We need a cover for each end of the swing cylinder, 400 a year. Take the swivel axis's height as y 0, with x across and z out of the body.

The body's end face runs from y -2 to 49; it is 60 wide up to y 33 and 90 wide above that, where the flange is. The bore is 36 in diameter, centred at y 26, and an oval O-ring lies round it in the body's own groove. Four M4 threads sit at x ±25.2, y 2.8 and 44.2. An air duct 2 deep, cut into the end face, opens into the side of the bore and must stay open. The piston stops 1.7 short of the end face and must not touch the cover. Outside, a swinging plate passes 5 in front of the face.

Pressure reaches 7 bar over an oval about 41 across, so the cover is pushed off with some 1,050 N. Coolant gets everywhere.

Only 5 mm is free outside, so the plate is 4 thick and its screws are countersunk; 1 mm remains to the swinging plate. The screws hold it at its corners, well outside the seal. Across its middle, the two screws of one side bend it with 525 × (25.2 - 8.7) = 8,700 N mm, where 8.7 is the lever of the pressure on half a disc of 20.5 radius. Over 51 × 4² / 6 = 136 mm³ that makes about 64 MPa. 6061-T6 yields at 240 or more, so it is ample. Each screw carries about 260 N.

The outline is a plain 60 x 51: it follows the body's end up to the flange, and keeps that width to the top. A spigot of 35.9 enters the bore with 0.05 play all round and places the cover while the screws go in. It is only 1 high: that leaves half of the duct's depth open, and 0.7 to the piston at the end of its stroke. Its edge is chamfered by 0.3 to find the bore.

The groove is in the body, so the sealing face stays plain. Face, spigot and outline are milled from the inside in one set-up; then the plate is turned over, faced and countersunk. It is anodised against coolant.

The model, in build123d:

```python
"""End cover."""

from dataclasses import dataclass
from math import radians, tan
from build123d import *

CLEAR = {3: 3.4, 4: 4.5, 5: 5.5, 6: 6.6}
LEAD = 0.3  # lead-in at small seats
BODY_W = 60
BODY_TOP = 49
BODY_STEP = -2
CYLINDER_D, CYLINDER_Z = 36, 26
END_COVER_T, END_SCREW_INSET = 4, 4.8
END_SPIGOT = 1
NZ = (0, 0, -1)
BOTH = (1, -1)


@dataclass(frozen=True)
class Bore:
    """Equal holes: their mouths, their way into the metal, and the steps that they are cut in."""

    name: str
    spots: list
    along: tuple
    d: float  # of the drill; none for a counterbore or a chamfer alone
    deep: float  # of its full diameter
    point: int = 140
    tap: tuple = ()  # size, pitch, depth
    ream: tuple = ()  # diameter, depth
    seat: tuple = ()  # diameter and depth of a flat counterbore
    mouth: float = 0  # diameter of a 90 degree countersink or lead-in

    @property
    def tip(self):
        return self.deep + self.d / 2 * tan(radians(90 - self.point / 2))

    def solid(self):
        steps = [s for s in (self.seat, self.tap[::2], self.ream, (self.d, self.deep)) if s and s[0]]
        corners, z = [(0, 0)], 0
        if self.mouth:
            z = (self.mouth - (steps[0][0] if steps else 0)) / 2
            corners += [(self.mouth / 2, 0)]
        for d, depth in steps:
            if depth > z:
                corners += [(d / 2, z), (d / 2, depth)]
                z = depth
        corners += [(0, max(z, self.tip))]
        return Solid.revolve(Face(Wire.make_polygon([(r, 0, h) for r, h in corners])), 360, Axis.Z)


def drill(bores):
    """Cuts a table of holes into the part that is being built."""
    for bore in bores:
        with Locations(*[Plane(spot, z_dir=bore.along) for spot in bore.spots]):
            add(bore.solid(), mode=Mode.SUBTRACT)


END_SCREWS = [(s * (BODY_W / 2 - END_SCREW_INSET), z) for s in BOTH for z in (BODY_TOP - END_SCREW_INSET, BODY_STEP + END_SCREW_INSET)]
END_H, END_MIDDLE = BODY_TOP - BODY_STEP, (BODY_TOP + BODY_STEP) / 2
END_SPIGOT_D = CYLINDER_D - 0.1
END_COVER_HOLES = [Bore("cover screws", [(x, y, END_COVER_T) for x, y in END_SCREWS], NZ, CLEAR[4], END_COVER_T + 0.5, mouth=9)]

with BuildPart() as part:
    with BuildSketch(), Locations((0, END_MIDDLE)):
        Rectangle(BODY_W, END_H)
    extrude(amount=END_COVER_T)
    with BuildSketch(), Locations((0, CYLINDER_Z)):
        Circle(END_SPIGOT_D / 2)
    extrude(amount=-END_SPIGOT)
    chamfer(part.edges().group_by(Axis.Z)[0], LEAD)
    drill(END_COVER_HOLES)

result = part.part
```
